Part: the seal between a door's glass pane and the steel upright at each side of it. Two per cabinet, 6,000 a year.

The pane is toughened, 4 mm thick and 547 mm high, with ground edges. In front of it the upright offers a land 12 mm wide, whose last 3.5 mm toward the middle of the pane curve away. Behind it a steel clamp lies parallel to that land, 8.1 mm away, drawn down by M4 nuts every 120 mm. The clamp is only 1.5 mm sheet and must not bow between the nuts. The pane's edge stands 2 mm inside the land's outer end.

Glass must touch no metal. The seal must also hold land and pane together, because the far upright of the door hangs on the glass. Small blocks at the pane's ends carry the weight. Expect indoor air, years of door slams and thickness scatter in the pane.

The pane needs rubber in front, behind and at its edge, so the section is a U that slips over the glass. EPDM keeps its spring for years. It is extruded and cut to 547 mm, which allows any section but only one along the length.

The front leg is 2 mm thick and the rear leg 1 mm, both 12 mm long, with a 2 mm web at the edge. The glass sits 10 mm deep, which gives enough area to glue the rubber to pane and land.

Legs and glass add up to 7 mm in a gap of 8.1 mm. The rest is a bead on the rear leg, 1.6 mm high and tapering from 1.2 to 0.6 mm wide, which the clamp squeezes by 0.5 mm. Pressing the whole leg that far would take much more force and bow the thin clamp. The narrow bead needs an estimated 0.75 N per mm, still to be tested, and takes up scatter in the glass. It stands 5 mm in from the pane's edge, so the pressure goes straight through the glass.

The model, in FreeCAD:

```python
"""Glass gasket."""

import FreeCAD as App
import Part
from FreeCAD import Vector

STILE_LIP = 12
GLASS_H, GLASS_T, GASKET = 547, 4, 2
GASKET_H = GASKET + GLASS_T + 1
BEAD_AT = 7
BEAD_H = 1.6
GASKET_SECTION = [(0, 0), (STILE_LIP, 0), (STILE_LIP, GASKET), (GASKET, GASKET), (GASKET, GASKET + GLASS_T), (STILE_LIP, GASKET + GLASS_T), (STILE_LIP, GASKET_H),
                  *[(BEAD_AT + y, GASKET_H + z) for y, z in ((0.6, 0), (0.3, BEAD_H), (-0.3, BEAD_H), (-0.6, 0))], (0, GASKET_H)]

points = [Vector(-GLASS_H / 2, y, z) for y, z in GASKET_SECTION]
gasket = Part.Face(Part.makePolygon(points + points[:1])).extrude(Vector(GLASS_H, 0, 0))

result = gasket
Part.show(result)
```
